Between the arm of a hand shear and its 18 mm handle rod goes this connecting piece. The arm ends in a flat tongue 15 mm thick, 36 wide and 68 long, with two 8.4 mm cross holes 15 and 50 mm from its root. The rod continues on the tongue's axis, and the middle of the grip is 192 mm from the root. The user pulls there with up to 500 N, square to the axis and in the plane of the tongue. Bare hands come near it, and the shop is dry. Production is 1,000 a year.

The pull turns the joint about its two screws. 500 N × 160 mm over their 35 mm spacing, plus half the pull, puts about 2.5 kN on the worse one. A fork shares that between two shear planes, so M8 screws carry some 40 MPa.

I turn the head from 40 mm S355 bar, 100 mm long, and mill a 15.2 mm slot through it. The slot is open at the end and the sides, so a plain cutter makes it, and its floor is round. Two flats, 34 mm apart and 60 long, seat the screw heads and leave cheeks 9.4 mm thick. The near cheek has clearance holes and the far one is tapped, so no nuts are needed.

The rod enters a socket 18 mm deep, with 6.4 mm of solid steel left between it and the slot. A cone narrows the end to 22 mm round the rod, where the weld goes. The head is blackened.

CAD program (OpenSCAD, mm):

```openscad
// Handle head. A fork along z; its screws go in from +y and are threaded in the other cheek.

$fn = 96;
eps = 0.01;

M8 = 8;
CLEAR_M8 = 8.4;
ARM_T = 20;
REBATE = 5;
TONGUE_L = 68;
TONGUE_T = ARM_T - REBATE;
HEAD_D = 40;
HEAD_L = 100;
CONE_L = 7;
CONE_D = 22;
FLATS = 34;
FLAT_L = 60;
SLOT_W = TONGUE_T + 0.2;
HANDLE_SCREWS = [15, 50];
ROD_SOCKET = 18;
ROD_D = 18;

module body() {
    rotate_extrude()
        polygon([
            [0, 0],
            [HEAD_D / 2, 0],
            [HEAD_D / 2, HEAD_L - CONE_L],
            [CONE_D / 2, HEAD_L],
            [0, HEAD_L]
        ]);
}

module flat_cuts() {
    for (side = [-1, 1])
        translate([0, side * (FLATS + HEAD_D) / 2, FLAT_L / 2 - eps])
            cube([HEAD_D + 2 * eps, HEAD_D, FLAT_L + 2 * eps], center = true);
}

// Round-ended slot for the tongue, open at the bottom
module tongue_slot() {
    rotate([90, 0, 90])
        linear_extrude(HEAD_D + 2, center = true) {
            translate([-SLOT_W / 2, -1])
                square([SLOT_W, TONGUE_L + 1]);
            translate([0, TONGUE_L])
                circle(d = SLOT_W);
        }
}

// Clearance from +y to the middle, thread size in the other cheek
module screw_hole() {
    rotate([-90, 0, 0]) {
        translate([0, 0, -FLATS / 2 - 1])
            cylinder(d = M8, h = FLATS / 2 + 2);
        cylinder(d = CLEAR_M8, h = FLATS / 2 + 1);
    }
}

module head() {
    difference() {
        body();
        flat_cuts();
        tongue_slot();
        for (s = HANDLE_SCREWS)
            translate([0, 0, s])
                screw_hole();
        translate([0, 0, HEAD_L - ROD_SOCKET])
            cylinder(d = ROD_D, h = ROD_SOCKET + 1);
    }
}

head();
```
